- Job: close the gear case of a palm-sized solar car, hold the motor's rear and let its leads out.
- Datum: motor axis at the centre plane; x forward, z up, y to the right; mm.
- Left half: meets it at y 0, with 1.8 holes at (−9.6, 8.3) and (9.9, −3.5) in x, z, and a screw post at (−24.2, −4.3).
- Motor: 12 across, 10 over flats, back face at y 10.7, solder tags to 12.5.
- Leads: two, 1 across, already soldered on. Their plug, 4.25 × 3, must pass out, and a tug must not reach the solder.
- Right leg: lies on the end face at y 14.7. It has a 3.4 socket at (−14.2, −6.0) from y 13.2 to 14.7, and a 1.4 × 8 screw there, head seat at y 15.9. Its 1.7 peg enters the end wall at (2.2, 5.0) and ends at y 12.5. Its tongue, 4.6 × 1.2, comes in over the leads at (−6.9, −4.3) as far as y 11.8.
- Panel hinge pin: 2 across, at (−4.3, 9.5). An O-ring, 1.8 × 1, sits on it at y 0, squeezed 25 %, and holds the panel's tilt. The panel's holder must stop on this body when level, with its underside at z 10.9, and on the drum when tilted up 45°.
- Front arm's screw: 1.4, enters from the left at (17.5, −7.0) and ends at y 4.1. The arm's key, 3.6 × 1.6, lies under the beam's tip at (25.0, −11.8) and reaches y 2.0.
- Shell: its 16.9 bore slides over the drum from the front, down the line of the legs, 32° to the ground. Two hooks, 14.2 apart, at y 9.0 to 13.7, snap over the drum and rest 3.1 behind its axis.
- 20 N on the car puts 8.8 N on the front wheel.
- 100,000 a year, up to 60 °C.

The leads arrive soldered to the motor, so the plug has to leave through the wall. I put a window 4.8 mm wide in the drum's end, behind the motor and far from the gears. A 1 mm bevel on its inner edge lets the plug slide out. Two slots in the sill, 0.8 mm wide, then grip the 1 mm insulation and take the tug.

The part is ABS, injection-moulded and parted at the centre plane. Two 1.7 mm pegs find the left half's holes. Over the gears a 1.2 mm lid is enough, since no shaft bears in it.

A hollow post reaches out to the leg. Its 3.3 mm pilot enters the leg's socket, so the screw only clamps; the screw has about 5 mm of thread in the post. Under the nose the beam widens from 3 to 4.2 mm, which gives the front arm's screw its full length. A blind hole and a slot core this thick root from the centre plane, but alone they would leave a solid lump about 3.9 mm across behind the front peg, over three times the 1.2 mm wall, and it would sink. So a second blind hole, 2 mm across, goes in behind that peg, from the outer face at y 4.2 to y 1.2. The thickest spots left around it are about 2.8 mm across, less than the plain beam's 3 mm, and what sink they show lies under the nose.

CAD program (build123d, mm):

```python
"""Right body. Grey half that closes the gear case. The leads leave it behind the motor, far from the gears, through two pinching slots.
From the brief's origin, x runs forward, y up (the brief's z) and z to the right (the brief's y)."""

from math import acos, atan2, cos, degrees, hypot, radians, sin, tan
from build123d import *

LEG_LENGTH, LEG_ANGLE = 29.6, 32  # rear axle to drum axis
NOSE_ANGLE = 23
PANEL_ANGLE = 27
WALL = 1.2
DRAFT = 0.6
PEG_D, PEG_PLAY = 1.8, 0.1  # pegs and pilots only locate; screws hold the body halves, the legs and the front arm
GEAR_PLAY = 0.1
LEAD_IN = 0.3
SCREW_PILOT_D = 1.1
SCREW_CLEAR_D = 1.6
PINION = (0.4, 9, 0.3, 0.02)
COMPOUND_WHEEL = (0.4, 30, -0.3, 0.08)
COMPOUND_PINION = (0.4, 10, 0.3, 0.02)
OUTPUT_GEAR = (0.4, 33, -0.3, 0.08)
DRIVE_GEAR = (0.7, 18, 0, 0.06)
WHEEL_GEAR = (0.7, 22, 0, 0.16)
OUTPUT_ANGLE = 42  # from the rear axle to the output shaft
JOURNAL_D = 2
MOTOR_R, MOTOR_FLATS, MOTOR_LENGTH = 6, 10, 15
MOTOR_FRONT = 4.3  # left of the centre plane
CORE_R, CORE_HALF = 8.4, 14.7
CORE_FLATS, ROOM_FLATS, LEDGE, HOOK_GAP = 15.6, 12.5, -3, 14.2  # flats and ledges over which the shell snaps
CASE_WALL, END_WALL = 1.1, 1.5
OUTPUT_CASE_R, COMPOUND_CASE_R = 8.45, 7.85
POD_DEPTH, POD_TOP = 6, 5.3
RIB, RIB_ANGLES, RIB_INNER_R = 1, (70, 96, 150), 4.8  # motor cradle
EAR_REACH, EAR_ANGLE, EAR_R = 9.7, 168, 1.8  # screw post beside the output gear
SLEEVE_R, SLEEVE_ROOM, PILOT_R = 2.8, 9.6, 1.7  # the post to which the right leg is screwed
LEAD_D, CLAMP_PINCH = 1, 0.2
WINDOW_HALF, WINDOW_R, SILL_R, SILL_TOP, SLOT_DEPTH, SLOT_PITCH = 2.4, 4.45, 9.4, 11.7, 1.2, 1.8  # where the leads leave the drum
WINDOW_BEVEL = 1  # on the inner edge of the window, along which the plug slides out
BEAM_HALF, BEAM_LOW, BEAM_TOP, BEAM_STEP, BEAM_END = 3, -1.2, 2.6, 24.4, 29.4
TIP_TOP, TIP_LOW, TIP_CHEEK = 1.3, -0.3, 0.9
KEY_START, KEY_LOW = 25.7, -1.9
GUSSET, GUSSET_END = 1.1, 10.8
BELLY = [(5.6, -5.3), (11.6, -2.8), (20, BEAM_LOW)]  # the blend from the drum into the beam
ROOT_HALF, ROOT_END, ROOT_CORING, ROOT_CORING_R = 4.2, 20.9, (8.9, -1.7), 0.8  # the beam is wider under the nose
BEAM_PEG, PEG_CORING_R = 10.5, 1  # the root is cored from outside behind this peg
BEAM_SLOT = (12.6, 16.6)
BEAM_SCREW = (18.8, 0.4)
LUG_R, LUG_HALF, LUG_HEEL, LUG_FOOT, LUG_PEG = 2.7, 2.9, 9, (-11, 5), (-9.6, 8.3)
ORING_POCKET_D = 3.5
ORING_POCKET = 1.5
LEG_FACE = 17
LEG_DEPTH = 3.8
LEG_SCREW_ON_LEG = (14.4, 2.4)
RING_PEG_R, RING_PEG_ANGLE, RING_PEG_LENGTH = 5.5, 124, 2.2
DRUM_R = 10
PANEL_EDGE = (-1.1, 11.1)  # from the drum axis
PAD_THICKNESS = 0.5
SPINE_FLOOR = 1
SIDE_GAP = 0.1
HINGE_ON_PANEL = (-2.1, -2.9)


def polar(radius, angle, at=(0, 0)):
    return (at[0] + radius * cos(radians(angle)), at[1] + radius * sin(radians(angle)))


def turned(point, angle, at=(0, 0)):
    return polar(point[1], angle + 90, polar(point[0], angle, at))


def bearing(start, end):
    return degrees(atan2(end[1] - start[1], end[0] - start[0]))


def centres(first, second):
    return first[0] * (first[1] + second[1]) / 2


MOTOR = (0, 0)
AXLE = polar(LEG_LENGTH, LEG_ANGLE + 180)
OUTPUT = polar(centres(DRIVE_GEAR, WHEEL_GEAR), OUTPUT_ANGLE, AXLE)
FIRST_SPAN, SECOND_SPAN, TRAIN_SPAN = centres(PINION, COMPOUND_WHEEL), centres(COMPOUND_PINION, OUTPUT_GEAR), hypot(*OUTPUT)
MOTOR_ANGLE = bearing(MOTOR, OUTPUT) - degrees(acos((FIRST_SPAN**2 + TRAIN_SPAN**2 - SECOND_SPAN**2) / (2 * FIRST_SPAN * TRAIN_SPAN)))
COMPOUND = polar(FIRST_SPAN, MOTOR_ANGLE)
HINGE = turned(HINGE_ON_PANEL, -PANEL_ANGLE, PANEL_EDGE)
BEAM_MID = (BEAM_LOW + BEAM_TOP) / 2
BODY_PEGS = [LUG_PEG, turned((BEAM_PEG, BEAM_MID), -NOSE_ANGLE)]
RING_PEG = polar(RING_PEG_R, MOTOR_ANGLE - RING_PEG_ANGLE)
EAR = polar(EAR_REACH, EAR_ANGLE, OUTPUT)
LEG_SCREW = turned(LEG_SCREW_ON_LEG, LEG_ANGLE, AXLE)
NOSE_SCREW = turned(BEAM_SCREW, -NOSE_ANGLE)
CORE_FLOOR = CORE_HALF - END_WALL
LEG_INSIDE = LEG_FACE - LEG_DEPTH
FLOOR_TOP = -PAD_THICKNESS
FLOOR_LOW = FLOOR_TOP - SPINE_FLOOR
UP = (Align.CENTER, Align.CENTER, Align.MIN)
LEAD_WAY = Plane.XY.rotated((0, 0, LEG_ANGLE + 180))  # x runs from the drum axis down the legs


def post(at, radius, start, end, mode=Mode.ADD, taper=0):
    """A round boss or hole along z, which narrows by taper from start to end."""
    with Locations(Plane((*at, start), z_dir=(0, 0, end - start))):
        if taper:
            Cone(radius, radius - abs(end - start) * tan(radians(taper)), abs(end - start), align=UP, mode=mode)
        else:
            Cylinder(radius, abs(end - start), align=UP, mode=mode)


def peg(at, radius, start, end):
    """A peg along z with a lead-in at its end."""
    neck = end - LEAD_IN if end > start else end + LEAD_IN
    post(at, radius, start, neck)
    post(at, radius, neck, end, taper=30)


def bore(at, diameter, mouth, end):
    """A hole along z with a lead-in at its mouth."""
    post(at, diameter / 2, mouth, end, Mode.SUBTRACT)
    post(at, diameter / 2 + LEAD_IN * tan(radians(30)), mouth, mouth + (LEAD_IN if end > mouth else -LEAD_IN), Mode.SUBTRACT, 30)


def screw_hole(at, mouth, end):
    """A drafted hole in which a screw forms its own thread."""
    post(at, (SCREW_PILOT_D + abs(end - mouth) * tan(radians(DRAFT))) / 2, mouth, end, Mode.SUBTRACT, DRAFT)
    post(at, SCREW_CLEAR_D / 2, mouth, mouth + (LEAD_IN if end > mouth else -LEAD_IN), Mode.SUBTRACT, 45)


def flatted(radius, across, angle=0):
    """A circle with two flats that face along angle."""
    with BuildSketch() as outline:
        Circle(radius)
        Rectangle(across, 3 * radius, rotation=angle, mode=Mode.INTERSECT)
    return outline.sketch


def beam_outline(low_points):
    """Side view of the beam that runs forward under the nose."""
    points = [BELLY[-1], (BEAM_STEP, BEAM_LOW), *low_points, (BEAM_END, TIP_TOP), (BEAM_STEP + 0.6, TIP_TOP), (BEAM_STEP, BEAM_TOP),
              (GUSSET_END, BEAM_TOP), (CORE_R - 1.5, BEAM_TOP + GUSSET), BELLY[0]]
    with BuildSketch() as outline:
        with BuildLine():
            Polyline(*[turned(p, -NOSE_ANGLE) for p in points])
            ThreePointArc(*[turned(p, -NOSE_ANGLE) for p in BELLY])
        make_face()
    return outline.sketch


def beam_part(start, end):
    """The beam with its deep tip, between two places along the nose."""
    with BuildSketch() as outline:
        add(beam_outline([(KEY_START, KEY_LOW), (BEAM_END, KEY_LOW)]))
        with Locations(polar(start, -NOSE_ANGLE)):
            Rectangle(end - start, 2 * DRUM_R, rotation=-NOSE_ANGLE, align=(Align.MIN, Align.CENTER), mode=Mode.INTERSECT)
    return outline.sketch


def drum_room():
    return flatted(CORE_R - CASE_WALL, ROOM_FLATS, LEG_ANGLE + 90)


def core_outline():
    """The grey drum, with a ledge behind each flat."""
    with BuildSketch() as outline:
        add(flatted(CORE_R, CORE_FLATS, LEG_ANGLE + 90))
        for way in (-1, 1):
            with Locations(turned((LEDGE - 2, way * (HOOK_GAP / 2 + 1.05)), LEG_ANGLE)):
                Rectangle(4, 2, rotation=LEG_ANGLE, mode=Mode.SUBTRACT)
    return outline.sketch


def gear_case_outline(inset=0):
    """The rounds about the output gear and the compound gear."""
    return [Pos(at) * Face(Wire.make_circle(radius - inset)) for at, radius in ((OUTPUT, OUTPUT_CASE_R), (COMPOUND, COMPOUND_CASE_R))]


def pod_outline(inset=0):
    """The same rounds, cut down to the top of the right leg."""
    with BuildSketch() as below:
        with Locations(polar(POD_TOP - inset, LEG_ANGLE + 90)):
            Rectangle(2 * LEG_LENGTH, LEG_LENGTH, rotation=LEG_ANGLE, align=(Align.CENTER, Align.MAX))
    return [(disc & below.sketch).face() for disc in gear_case_outline(inset)]


def body_half(case, room, case_depth, case_wall, motor_end, root_end):
    """What both halves share: drum, gear case, beam, hinge lug and motor cradle. z runs outward from the centre plane."""
    heel = (HINGE[0] - LUG_HEEL, HINGE[1] + FLOOR_LOW - HINGE_ON_PANEL[1])
    with BuildPart() as cradle:
        with BuildSketch(Plane((0, 0, CORE_FLOOR), x_dir=(1, 0, 0), z_dir=(0, 0, -1))):
            for angle in (MOTOR_ANGLE + way * a for a in RIB_ANGLES for way in (-1, 1)):
                with Locations(polar(RIB_INNER_R, -angle)):
                    Rectangle(2.7, RIB + 0.2, rotation=-angle, align=(Align.MIN, Align.CENTER))
        extrude(amount=CORE_FLOOR - 1, taper=DRAFT)
        slack = 0.02 + motor_end * tan(radians(DRAFT))
        extrude(flatted(MOTOR_R + slack, MOTOR_FLATS + 2 * slack, MOTOR_ANGLE), motor_end, taper=DRAFT, mode=Mode.SUBTRACT)
    with BuildPart() as half:
        extrude(core_outline(), CORE_HALF, taper=DRAFT)
        for outline in case:
            extrude(outline, case_depth, taper=DRAFT)
        extrude(beam_outline([(KEY_START, BEAM_LOW), (KEY_START, TIP_LOW), (BEAM_END, TIP_LOW)]), BEAM_HALF, dir=(0, 0, 1))
        extrude(Pos(Z=BEAM_HALF) * beam_part(0, root_end), ROOT_HALF - BEAM_HALF, dir=(0, 0, 1), taper=3)
        post(turned(ROOT_CORING, -NOSE_ANGLE), ROOT_CORING_R, 0, ROOT_HALF - WALL, Mode.SUBTRACT)
        with BuildSketch():  # hinge lug, whose heel stops the panel when it is level
            Polygon(heel, (heel[0], heel[1] - 1.5), LUG_FOOT, (HINGE[0] + LUG_R - 0.05, LUG_FOOT[1]), (HINGE[0] + LUG_R - 0.05, HINGE[1]), (HINGE[0], heel[1]), align=None)
            with Locations(HINGE):
                Circle(LUG_R)
        extrude(amount=LUG_HALF)
        extrude(drum_room(), CORE_FLOOR, taper=DRAFT, mode=Mode.SUBTRACT)
        for outline in room:
            extrude(outline, case_depth - case_wall, taper=DRAFT, mode=Mode.SUBTRACT)
        add(cradle.part)
        bore(HINGE, JOURNAL_D + GEAR_PLAY, LUG_HALF, 0)
        post(HINGE, ORING_POCKET_D / 2, 0, ORING_POCKET / 2, Mode.SUBTRACT)
        post(RING_PEG, PEG_D / 2, CORE_FLOOR, CORE_HALF, Mode.SUBTRACT)  # for the leg's peg
    return half.part


def window_bevel():
    """The wedge that is taken off the window's inner edge; it ends in the window's sides, where the core shuts off."""
    with BuildPart() as wedge:
        with BuildSketch(Plane(LEAD_WAY.from_local_coords((WINDOW_R, 0, CORE_FLOOR)), x_dir=LEAD_WAY.x_dir, z_dir=-LEAD_WAY.y_dir)):
            Polygon((-WINDOW_BEVEL, 0), (WINDOW_BEVEL, 0), (0, WINDOW_BEVEL), align=None)
        extrude(amount=WINDOW_HALF + SIDE_GAP, both=True)
    return wedge.part


with BuildPart() as body:
    for outline in gear_case_outline():  # lid
        extrude(outline, WALL, taper=DRAFT)
    for outline in pod_outline(CASE_WALL):
        extrude(outline, WALL, taper=DRAFT, mode=Mode.SUBTRACT)
    extrude(flatted(CORE_R - CASE_WALL / 2, ROOM_FLATS + CASE_WALL, LEG_ANGLE + 90), WALL, mode=Mode.SUBTRACT)
    add(body_half(pod_outline(), pod_outline(CASE_WALL), POD_DEPTH, WALL, MOTOR_LENGTH - MOTOR_FRONT + 0.1, ROOT_END))
    extrude(Pos(Z=BEAM_HALF - TIP_CHEEK) * beam_part(ROOT_END, BEAM_END), TIP_CHEEK, dir=(0, 0, 1))
    with BuildSketch():  # coring
        with Locations(turned((sum(BEAM_SLOT) / 2, BEAM_SCREW[1]), -NOSE_ANGLE)):
            SlotOverall(BEAM_SLOT[1] - BEAM_SLOT[0], 1.5, rotation=-NOSE_ANGLE)
    extrude(amount=ROOT_HALF - WALL, mode=Mode.SUBTRACT)
    post(BODY_PEGS[1], PEG_CORING_R, ROOT_HALF, WALL, Mode.SUBTRACT, DRAFT)  # coring behind the front peg, from the outer face
    screw_hole(NOSE_SCREW, 0, ROOT_HALF)
    post(EAR, EAR_R, 0, WALL)
    post(EAR, SCREW_CLEAR_D / 2, 0, WALL, Mode.SUBTRACT)
    for at in BODY_PEGS:
        peg(at, (PEG_D - PEG_PLAY) / 2, 0, -RING_PEG_LENGTH)
    post(LEG_SCREW, SLEEVE_R, POD_DEPTH, LEG_INSIDE - SIDE_GAP, taper=DRAFT)
    peg(LEG_SCREW, PILOT_R - PEG_PLAY / 2, LEG_INSIDE - SIDE_GAP, CORE_HALF)
    post(LEG_SCREW, SLEEVE_R - WALL, POD_DEPTH - WALL, SLEEVE_ROOM, Mode.SUBTRACT, DRAFT)
    screw_hole(LEG_SCREW, CORE_HALF, SLEEVE_ROOM)
    with BuildSketch(LEAD_WAY.offset(POD_DEPTH)):  # sill
        with Locations((SILL_R, 0)):
            Rectangle(SILL_R - CORE_R + CASE_WALL - 0.1, 2 * WINDOW_HALF + 0.2, align=(Align.MAX, Align.CENTER))
    extrude(amount=SILL_TOP - POD_DEPTH, taper=DRAFT)
    with BuildSketch(LEAD_WAY.offset(SILL_TOP)):  # window for the plug, which the leg's neck covers
        with Locations((WINDOW_R, 0)):
            Rectangle(SILL_R - WINDOW_R, 2 * WINDOW_HALF, align=(Align.MIN, Align.CENTER))
    extrude(amount=CORE_HALF - SILL_TOP, taper=-DRAFT, mode=Mode.SUBTRACT)
    add(window_bevel(), mode=Mode.SUBTRACT)
    with BuildSketch(Plane(LEAD_WAY.from_local_coords((WINDOW_R, 0, SILL_TOP)), x_dir=LEAD_WAY.y_dir, z_dir=LEAD_WAY.x_dir)):
        half, mouth = (LEAD_D - CLAMP_PINCH) / 2, LEAD_D / 2 + 0.05
        with GridLocations(SLOT_PITCH, 0, 2, 1):
            Polygon((-mouth, 0), (-half, -LEAD_IN), (-half, -SLOT_DEPTH), (half, -SLOT_DEPTH), (half, -LEAD_IN), (mouth, 0), align=None)
    extrude(amount=SILL_R - WINDOW_R, mode=Mode.SUBTRACT)

result = body.part
```
